A robot's vertical axis has two travel switches, one for each end of the stroke, and each needs its own target.

- Each switch is inductive, M12, with 4 mm range. Its face passes 43 mm above the seat and is set for a 3 mm gap.
- It also passes over a steel rack that rises 29 mm from the same seat, and must not react to it.
- The axis needs 38 mm to stop from full speed. The switch must be on throughout that distance before the end of travel, and go off 2 mm past the end. The off point lies 25 mm from the middle of the two fixing threads.
- Fixing: two M6 threads 24 mm apart, 6 to 16 mm below the seat.
- A guide block passes 10 mm to one side of the centre line.
- Oil mist; no load but its own weight.
- 200 a year.

An inductive switch wants steel, and the target is a plain block, so I saw it from 40 × 16 mm bright S235 bar. The holes are drilled and countersunk in a jig, then it is zinc plated.

Height does the main work. At 40 mm the top is 3 mm from the switch, while the rack stays 14 mm away, far outside the 4 mm range.

The block is 50 mm long and centred on its screws. It covers the last 48 mm of travel, 10 mm more than the stopping distance, and ends 2 mm beyond.

A width of 16 mm leaves 2 mm to the passing guide block and is wider than the 12 mm switch.

The screws are countersunk because a 3.3 mm button head would touch the switch across a 3 mm gap. With M6 × 55 screws, 15 mm stands out below the block and 9 mm of it is in the thread.

CAD program (CadQuery, mm):

```python
"""Tall flag."""

import cadquery as cq

CLEARANCE = {3: 3.4, 4: 4.5, 5: 5.5, 6: 6.6, 8: 9, 10: 11, 12: 13.5, 16: 17.5}
TALL_FLAG = dict(length=50, h=40, screws=[-12, 12])  # the vertical axis stops in 38
FLAG_W = 16
COUNTERSINK = 2.24


def flag(kind):
    return (
        cq.Workplane("XY")
        .box(kind["length"], FLAG_W, kind["h"], centered=(True, True, False))
        .faces(">Z")
        .workplane()
        .pushPoints([(x, 0) for x in kind["screws"]])
        .cskHole(CLEARANCE[6], COUNTERSINK * 6, 90)
    )


def make_tall_flag():  # taller than the vertical rack on the same seat, so that the switches pass too high to see the rack
    return flag(TALL_FLAG)


result = make_tall_flag()
```
